Three cables enter the terminal cover of a pulse magnetizing coil from behind. This part grips them on top of an insulating block and closes the cover's opening, as there are live lugs in front of it.

Datum, in mm: x from the middle, y forward from the block's rear edge, z up from its flat top.

- Pulse cables: 8 to 10 thick, at x = ±38, carrying up to 5 kA in opposite directions.
- Interlock cable: 6 thick, at x = 76.
- A tug on a cable must not reach its terminal.
- Cover: inner faces at x = ±85.5 and z = 23.5, lowered on afterwards.
- Gaps with the cables fitted: 4 at most.
- Block: top free up to y = 23, with 6.6 holes at x = ±60, y = 10, above M6 threads in a steel floor.
- The floor is slit between those threads to stop induced current. No metal may bridge it.
- Indoor use, 60 a year.

A metal bar screwed down at both ends would join the two sides of the floor's slit. The clamp is therefore phenolic laminate, which also insulates beside the live lugs. It is milled from 20 mm sheet, and that thickness puts the screws in its middle.

The pulse-cable notches are 12 mm wide and 7.5 mm deep. Closed fully, they squeeze an 8 mm cable by 0.5 mm; with a 1 mm gap left under the clamp, they squeeze a 10 mm cable by 1.5 mm. Beside the thinner cable at most 4 mm stays open. The interlock notch, 9 × 4.6 mm, grips the 6 mm cable in the same way. The notch sides also hold the pulse cables against each other's push: 2 × 10⁻⁷ × 5000² / 0.076 = 66 N per metre.

The body is 169 × 21.5 mm, which leaves 1 mm at each side of the cover and 2 mm above, or 1 mm when thick cables hold it up. Screw heads would hit the cover there, so they sit in 13 mm counterbores, 10 mm deep.

The model, in OpenSCAD:

```openscad
// Cable clamp, drawn lying on its rear face: y here is the brief's z (up), and z here is its y (forward).

$fn = 96;
eps = 0.01;

CLEAR_M6 = 6.6;  // ISO 273 medium
ROOM = 1;
LEAD_X = 38;
COVER_W = 174;
COVER_H = 50;
COVER_T = 1.5;
COVER_IN = COVER_W - 2 * COVER_T;
BLOCK_T = 25;
CLAMP_W = COVER_IN - 2 * ROOM;
CLAMP_T = 20;
CLAMP_H = COVER_H - COVER_T - BLOCK_T - 2 * ROOM;
INTERLOCK_X = 76;
CABLE_NOTCHES = [[-LEAD_X, 12, 7.5], [LEAD_X, 12, 7.5], [INTERLOCK_X, 9, 4.6]];  // place, width, depth: squeeze pulse cables of 8 to 10 and an interlock cable of 6
CLAMP_SCREWS = [-60, 60];  // pass through the block into the floor
CLAMP_BORE = 13;
CLAMP_SINK = 10;

module cable_notch(width, depth) {
    hull()
        for (side = [-1, 1])
            translate([0, side * (depth - width / 2)])
                circle(d = width);
}

// Counterbored hole down along -z from the origin
module screw_hole() {
    translate([0, 0, -CLAMP_H - eps])
        cylinder(d = CLEAR_M6, h = CLAMP_H + 2 * eps);
    translate([0, 0, -CLAMP_SINK])
        cylinder(d = CLAMP_BORE, h = CLAMP_SINK + eps);
}

module clamp() {
    difference() {
        linear_extrude(height = CLAMP_T)
            difference() {
                translate([-CLAMP_W / 2, 0])
                    square([CLAMP_W, CLAMP_H]);
                for (notch = CABLE_NOTCHES)
                    translate([notch[0], 0])
                        cable_notch(notch[1], notch[2]);
            }
        for (x = CLAMP_SCREWS)
            translate([x, CLAMP_H, CLAMP_T / 2])
                rotate([-90, 0, 0])
                    screw_hole();
    }
}

clamp();
```
